Brackets are wanted for a cable tray that runs along the outside of a steel runway beam, on average one every 600 mm.

The beam's side is upright and 300 mm high, with 16 mm rounded edges. Measured from that side and from the beam's underside:
- The tray is 174 mm wide, and its middle is 200 mm out.
- Its floor, 2 mm sheet, lies 18 mm up, and is held by two M6 screws from above, 140 mm apart. There is no access for nuts below.
- Each bracket carries about 80 N of tray, chain and cables.
- The bracket may not hang below the beam.

Dusty hall. Yearly need: 240.

An L bent from one laser-cut strip does the job without a gusset. Its floor reaches 287 mm, to the tray's outer edge, and its 90 mm leg is welded to the beam.

The strip is 80 x 6 mm in S235. At the root 80 N x 200 mm gives 33 MPa, and the middle of the tray sinks 0.7 mm. With 3 mm sheet it would sink eight times as far, nearly 6 mm. The 6 mm also holds a full M6 thread, so the tray screws need no nuts. The two tapped holes are 130 and 270 mm from the beam.

The bend has a 10 mm inner radius. The leg's flat back therefore starts 16 mm above the bracket's underside, which is 28 mm above the beam's, past its rounded edge. The bracket's underside stays 12 mm above the beam's.

CAD program (CadQuery, mm):

```python
"""X tray arm."""

import cadquery as cq


def pair(a, y=0, x=0):
    return [(x - a / 2, y), (x + a / 2, y)]


BEAM = (200, 300, 8, 16)
X_CHAIN_AT = (-380, 300, 2660)
TRAY_SCREW = (6, 10)
X_TRAY = (1200, 174, 40)
X_TRAY_SCREWS = 140
TRAY_ARM_H = 90  # the leg that is welded on
ARM_W = 80
ARM_T = 6
ARM_R = 10


def bent_angle(reach, h):
    """A bent L along x: its floor lies on z = 0 and reaches toward +y from the upright leg."""
    bend = ARM_R + ARM_T
    return (
        cq.Workplane("YZ")
        .moveTo(reach, 0)
        .lineTo(bend, 0)
        .tangentArcPoint((0, bend), relative=False)
        .lineTo(0, h)
        .lineTo(ARM_T, h)
        .lineTo(ARM_T, bend)
        .tangentArcPoint((bend, ARM_T), relative=False)
        .lineTo(reach, ARM_T)
        .close()
    )


middle = X_CHAIN_AT[1] - BEAM[0] / 2
w = X_TRAY[1]
screws = X_TRAY_SCREWS

arm = (
    bent_angle(middle + w / 2, TRAY_ARM_H)
    .extrude(ARM_W / 2, both=True)
    .copyWorkplane(cq.Workplane("XY", origin=(0, 0, ARM_T)))
    .pushPoints([(0, y) for y, _ in pair(screws, x=middle)])
    .hole(TRAY_SCREW[0])
)

result = arm
```
